Inlet and outlet valves of a three-plunger washer pump all use this seat. Heights are from the floor of its bore.
- Housing: forged brass, 19 mm bore up to 5.5 mm, with a 0.76 mm radius at the floor. Water comes up through a hole of up to 12 mm.
- Poppet: a flat disc 12.8 mm across that closes at a height of 7 mm.
- A plastic cage, 18.6 mm outside, stands over the seat from 5 mm up. It has a 14.4 mm bead at 5.5 to 5.8 mm and must stay on during handling.
- Peak flow is 0.29 L/s; the pressure drop should be small.
- From above, 290 bar, 57 times a second. No leak round the outside.
- 48,000 a year.

A poppet lands on this face 57 times a second in water, so the seat is 303 stainless, turned from round bar with its sealing diameters in one chucking.

The 10 mm bore keeps the peak speed to 0.29 L/s / 78.5 mm² = 3.7 m/s. It leaves the poppet a landing 1.4 mm wide.

The foot is 15.8 mm across and stays clear of the radius at the floor. Round it lies an O-ring with a 2 mm cord in a 1.6 mm gap, squeezed 20%, under a shoulder of 18.9 mm. Pressure on the foot gives 29 × 196 mm² = 5.7 kN. Where the hole below is 12 mm, 83 mm² of brass carry that, at 69 MPa.

Above the shoulder a 15 mm barb holds the cage's bead, so the cage keeps poppet and spring in place until the valve is clamped.

The part in FreeCAD (millimetres):

```python
"""Valve seat."""

import FreeCAD as App
import Part
from FreeCAD import Vector

SEAT_D = 19
SEAT_FACE = 7

SNAP_D = 15
SNAP_BEAD = 14.4
BORE_D = 10

# (diameter, z) corners of the half section
VALVE_SEAT = [
    (15.8, 0),
    (15.8, 2.6),
    (SEAT_D - 0.1, 2.6),
    (SEAT_D - 0.1, 5),
    (SNAP_BEAD - 0.1, 5),
    (SNAP_BEAD - 0.1, 6.1),
    (SNAP_D, 6.1),
    (SNAP_D, 6.3),
    (SNAP_BEAD - 0.2, SEAT_FACE),
    (BORE_D, SEAT_FACE),
    (BORE_D, 0),
]

points = [Vector(d / 2, 0, z) for d, z in VALVE_SEAT]
section = Part.Face(Part.makePolygon(points + points[:1]))
result = section.revolve(Vector(0, 0, 0), Vector(0, 0, 1), 360)

Part.show(result)
```
